We need a part that lets a drone's arm clamp, made for 30 mm tube, grip a carbon tube of 25 mm outside (within 0.05) and 22 mm inside. Measured from its mouth, the clamp's bore is 30.1 mm across and 33 mm deep, and ends at a shoulder that narrows to 27.4 mm; four screws close it with 4 kN in all, and cables run through the tube and on past the shoulder. The rotor pushes up with 68 N at 80 mm beyond the mouth, the tube must always stop at the same depth, and the drone flies in rain; 5,000 a year.

The part has to fill a 2.5 mm gap all round and still pass the clamp's squeeze on to the tube. A closed ring would hold much of that force itself, so I slit it along one side. Closing from its 25.06 mm bore onto the smallest tube, 24.95 mm, takes π × 0.11 = 0.35 mm of slit; a 2 mm saw cut leaves plenty.

It is 33 mm long, to use the whole bore, and 30.06 mm outside, so it slides in by hand. The far end rests on the clamp's shoulder. There a lip 1.5 mm long narrows to 22 mm: it stops the tube and leaves the cables the tube's full bore. Chamfers of 0.5 mm lead the sleeve into the clamp and the tube into the sleeve.

I turn it from 6061-T6 tube, which wastes less than bar. Wet carbon corrodes bare aluminium, so it is anodised.

The model, in FreeCAD:

```python
"""Reducing sleeve."""

import FreeCAD as App
import Part
from FreeCAD import Vector

TUBE_D = 25
TUBE_BORE = 22
CLAMP_MOUTH = -80
CLAMP_BORE = 30.1
BORE_END = -47
REDUCER_LIP, REDUCER_SLIT = 1.5, 2


def turned(profile):
    """A round piece from its half section, (radius, z)."""
    points = [Vector(r, 0, z) for r, z in profile]
    face = Part.Face(Part.makePolygon(points + points[:1]))
    return face.revolve(Vector(0, 0, 0), Vector(0, 0, 1), 360)


def reducer_profile():
    """From the clamp's mouth; the lip at the far end stops the tube."""
    length, r, bore = BORE_END - CLAMP_MOUTH, CLAMP_BORE / 2 - 0.02, TUBE_D / 2 + 0.03
    return [(bore + 0.5, 0), (r, 0), (r, length - 0.5), (r - 0.5, length), (TUBE_BORE / 2, length), (TUBE_BORE / 2, length - REDUCER_LIP), (bore, length - REDUCER_LIP), (bore, 0.5)]


reducer = turned(reducer_profile())
slit = Part.makeBox(CLAMP_BORE, REDUCER_SLIT, BORE_END - CLAMP_MOUTH, Vector(0, -REDUCER_SLIT / 2, 0))
reducer = reducer.cut(slit)

result = reducer
Part.show(result)
```
